Inside each rubber track, the wheel axles stand out from the hull and need tying together at their outer ends. That is your part; 120 a year. Datum: the floor under mid-track, x aft, z up, in mm.

- Roller axles: M10 at x ±58.7 and ±176, z 68. At the outermost two, you are clamped in a 6 mm space between the axle and a backing plate.
- Idler axle: M10, sliding from x −376 to −334 at z 112.
- Tension bar: 20 wide in x, M8 at x −230, z 100 and 124. It pushes aft with up to 2.8 kN.
- Jack screws and nuts, M8, lie at z 112 just aft of the bar; a ring spanner must reach them from outside.
- A lug's M8 nut sticks in at (−288, 117).

The track's inside runs at z 22 and 202. Wet mud throughout.

The 6 mm space sets the thickness. Aluminium 6061-T6 of that gauge is laser-cut and anodised.

The front part, up to z 138, surrounds the idler's 11 mm slot and the bar's two screws. Just 1 mm behind the bar the top edge drops to z 86, which leaves 26 mm below the jack screws' axis for the spanner. From there a strip 36 mm high runs aft, centred on the four roller bolts.

That step puts the bar's push 44 mm above the strip's middle. The bending is 2800 x 44 = 123 N m, or 98 MPa on a section of 6 x 36 mm with an 11 mm bolt hole in its middle, and the direct push adds 19 MPa. That is under half the alloy's yield, so the strip can stay low.

A 20 mm hole at (−288, 117) gives the lug's nut room. The whole outline lies inside the track's loop.

The part in build123d (millimetres):

```python
"""Outer frame, drawn flat in side view: y is the height above the floor, and z the thickness. It steps down right behind the tension bar, so that a spanner reaches the jack screws and their nuts."""

import math
from build123d import *

LINK_PITCH, LINKS, SPROCKET_TEETH = 56, 37, 11
WHEEL_BASE = (LINKS - SPROCKET_TEETH) * LINK_PITCH / 2
BELT_T = 12
TREAD_H = 10
WHEEL_R = 90
AXLE_Z = WHEEL_R + BELT_T + TREAD_H
IDLER_AT = (-WHEEL_BASE / 2, AXLE_Z)
ROLLER_R = 46
BOLT_X = 176
ROLLER_Z = AXLE_Z - WHEEL_R + ROLLER_R
ROLLERS_AT = [(BOLT_X * k / 3, ROLLER_Z) for k in (-3, -1, 1, 3)]
FRAME_T = 6
IDLER_TRAVEL = (-12, 30)
TENSION_X = -230
TENSION_BAR = (20, 40)
TENSION_SCREW_OFFSET = 12
TENSION_SCREWS_AT = [(TENSION_X, AXLE_Z + k * TENSION_SCREW_OFFSET) for k in (-1, 1)]
LUG_X = 288
LUG_SCREWS_AT = [(-24, 153), (24, 153), (0, 117)]
THREAD = {3: (0.5, 3.4, 2.5), 4: (0.7, 4.5, 3), 5: (0.8, 5.5, 4), 6: (1, 6.6, 5), 8: (1.25, 9, 6), 10: (1.5, 11, 8), 12: (1.5, 13, 10), 16: (1.5, 17, 14), 20: (1.5, 21, 17), 24: (1.5, 25, 19)}


def sin(angle):
    return math.sin(math.radians(angle))


def cos(angle):
    return math.cos(math.radians(angle))


def rounded_path(corners, closed=True):
    """Lines through corners (x, y) or (x, y, radius), in the plane z = 0."""
    runs = []
    for k, (x, y, *radius) in enumerate(corners):
        here = Vector(x, y)
        if not radius:
            runs.append([here])
            continue
        a, b = ((Vector(*corners[j % len(corners)][:2]) - here).normalized() for j in (k - 1, k + 1))
        half, r = a.get_angle(b) / 2, radius[0]
        runs.append([here + a * (r * cos(half) / sin(half)), here + (a + b).normalized() * (r / sin(half) - r), here + b * (r * cos(half) / sin(half))])
    edges = []
    for run, following in zip(runs, runs[1:] + runs[:closed]):
        if len(run) == 3:
            edges.append(Edge.make_three_point_arc(*run))
        if (following[0] - run[-1]).length > 1e-6:
            edges.append(Edge.make_line(run[-1], following[0]))
    return Wire(edges)


class Outline(BaseSketchObject):
    """A polygon through corners (x, y), rounded where a corner is (x, y, radius)."""

    def __init__(self, *corners, mode=Mode.ADD):
        face = Face(rounded_path(corners))
        super().__init__(face if face.normal_at().Z > 0 else -face, align=None, mode=mode)


class Holes(BaseSketchObject):
    """Round holes of one diameter in a sketch."""

    def __init__(self, d, spots):
        super().__init__(Compound([Pos(*spot) * Face(Wire.make_circle(d / 2)) for spot in spots]), align=None, mode=Mode.SUBTRACT)


def clear(size):
    return THREAD[size][1]


def idler_slot():
    """Forward to tension the track, back to take it off."""
    return SlotCenterPoint((IDLER_AT[0] + sum(IDLER_TRAVEL) / 2, AXLE_Z), (IDLER_AT[0] + IDLER_TRAVEL[1], AXLE_Z), clear(10), mode=Mode.SUBTRACT)


def lift(where, z):
    return where * Pos(0, 0, z)


def flip(where, z=0):
    return where * Location((0, 0, z), (180, 0, 0))


def spots(where, points, z=0, under=False):
    return [(flip if under else lift)(where * Pos(*point), z) for point in points]


step_x = TENSION_X + TENSION_BAR[0] / 2 + 1
with BuildPart() as frame:
    with BuildSketch():
        Outline((-398, 132, 15), (-398, 92, 15), (-290, 92, 30), (-225, 50, 30), (BOLT_X + 18, 50, 15), (BOLT_X + 18, 86, 15), (step_x, 86, 10), (step_x, 138, 8), (-340, 138, 30))
        Holes(clear(10), ROLLERS_AT)
        Holes(clear(8), TENSION_SCREWS_AT)
        Holes(20, [(-LUG_X, LUG_SCREWS_AT[2][1])])  # room for the lug's nut
        idler_slot()
    extrude(amount=FRAME_T)

result = frame.part
```
